A moulded cone covers the root of each arm on a spraying drone. It needs something soft between itself and the arm's tube, so that it neither rattles nor wears the tube.

The tube is 35 mm in diameter. Taking the cone's wide end as datum, its bore is 44.6 mm there and narrows evenly to 43.4 mm at 12 mm depth, where three ribs inside the cone begin. The piece has to stay between the wide end and those ribs. It slides in by hand with the cone.

It carries only the cone's weight and the rotors' vibration, in spray and wash water. Quantity: 1,200 a year.

The gap to fill is 4.8 mm at the mouth and 4.2 mm at the ribs. A plain ring cut from EPDM tube does it; EPDM stands water and most water-based spray, and a straight cut needs no mould.

I choose a wall of 5.7 mm. On average the gap squeezes it by about a fifth, less at the mouth and more at the ribs, so it grips. The outside diameter is 45.6 mm, which leaves a 34.2 mm bore that stretches slightly onto the tube. The ring goes into the cone first, and the ribs push it along the tube.

The length is 8 mm, less than the full depth before the ribs. They stop it from creeping down the cone. A ring of the full 12 mm would be too long, since rubber that is squeezed thinner grows longer. It would hold 8.6 cm³ and the room between cone and tube only 6.7 cm³, so about 3 mm of it would be forced out at the mouth or between the ribs. The 8 mm ring holds 5.7 cm³; squeezed, it is about 10.4 mm long and stays inside.

Dry, it won't slide in by hand. Even soft EPDM of 40 Shore A, with a stiffness of about 2 MPa in this gap, presses on the tube with some 2 × 0.21 × π × 35 × 8 = 370 N, and dry rubber drags with most of that. So the tube stock should be of that soft grade, and ring, cone and arm tube are wetted with soapy water, which brings the drag down to about a fifth, or 75 N.

CAD program (FreeCAD, mm):

```python
"""Damping ring."""

import FreeCAD as App
import Part
from FreeCAD import Vector

RING_D, RING_WALL, RING_L = 45.6, 5.7, 8  # the rubber is squeezed by a fifth between root cone and tube, and so grows to 10.4 of the 12 mm before the ribs
diameter = RING_D
wall = RING_WALL
length = RING_L

outer = Part.makeCylinder(diameter / 2, length)
bore = Part.makeCylinder(diameter / 2 - wall, length + 2, Vector(0, 0, -1))

result = outer.cut(bore)
Part.show(result)
```
